- Fills a sensing window in a sliding steel channel, so that no finger can get in and be sheared when the channel moves.
- The window is 28 × 14 mm with 2 mm corner radii, through a 4 mm stainless wall.
- Outside: an inductive switch looks at the wall from 2 mm away and must still read the window as a gap. A plastic guide block slides over the same face with 0.2 mm of play.
- Inside: a tube runs 12 mm from the wall, and a wire rope passes 19 mm above the window's centre.
- A finger may push on it from outside with 50 N.
- Damp and dirty; never removed.
- 60 a year.

The switch must see a gap, so the plug can't be metal. ABS is invisible to it, and at 60 small pieces a year printing needs no tool.

The body is 27.6 × 13.6 mm, 0.2 mm clear of the window all round, which leaves room for adhesive. It is 3.8 mm deep in the 4 mm wall, so its face stays 0.2 mm below the surface and the guide block never rubs on it.

That rules out a flange outside, so the flange is inside: 36 × 22 mm and 2 mm thick. It leaves 10 mm to the tube, and its upper edge stays 8 mm below the rope's line. A push from outside then loads the bond, but the flange has about 372 mm² on the wall, so 50 N is only 0.13 MPa. The plug prints lying on its flange, without supports.

The part in build123d (millimetres):

```python
"""Window plug. Bonded into the channel's wall from inside. The switch doesn't see it, and no finger gets in ahead of the guide block.

Drawn where it sits in the machine's boom, in the boom's own coordinates: x points outward and z up, the wall's outer face is at x = 56, and the window's centre at y = -314, z = 1474.
"""

from build123d import *

PLATE = 4
CHANNEL_X = (-30, 56)
SENSOR_WINDOW = (28, 14, 2)
SWITCH_FACE_Z = 1473
SWITCH_Y = (-314, -129, 49)


def both(u, centre=0):
    return (centre - u, centre + u)


def outline(points):
    """A flat shape through corners (u, v) or (u, v, radius)."""
    face = Face(Wire.make_polygon([p[:2] for p in points]))
    for p in points:
        if len(p) > 2:
            face = face.fillet_2d(p[2], [min(face.vertices(), key=lambda v: (v.center() - Vector(p[:2])).length)])
    return face if face.normal_at().Z > 0 else -face


def oblong(u, v, r=0):
    return outline([(a, b, r)[:3 if r else 2] for a, b in ((u[0], v[0]), (u[1], v[0]), (u[1], v[1]), (u[0], v[1]))])


def slab(face, axis, span, mode=Mode.ADD):
    """A flat shape drawn out along an axis; its two coordinates are the other axes in their order."""
    plane = {"x": Plane.YZ.offset(min(span)), "y": Plane.XZ.offset(-max(span)), "z": Plane.XY.offset(min(span))}[axis]
    extrude(plane * face, amount=abs(span[1] - span[0]), dir=plane.z_dir, mode=mode, clean=False)


def sensor_window(grow):
    length, h, r = SENSOR_WINDOW
    return oblong(both(length / 2 + grow, SWITCH_Y[0]), both(h / 2 + grow, SWITCH_FACE_Z + 1), r + grow)


x = CHANNEL_X[1] - PLATE
with BuildPart() as part:
    slab(sensor_window(4), "x", (x - 2, x))
    slab(sensor_window(-0.2), "x", (x, CHANNEL_X[1] - 0.2))

result = part.part
```
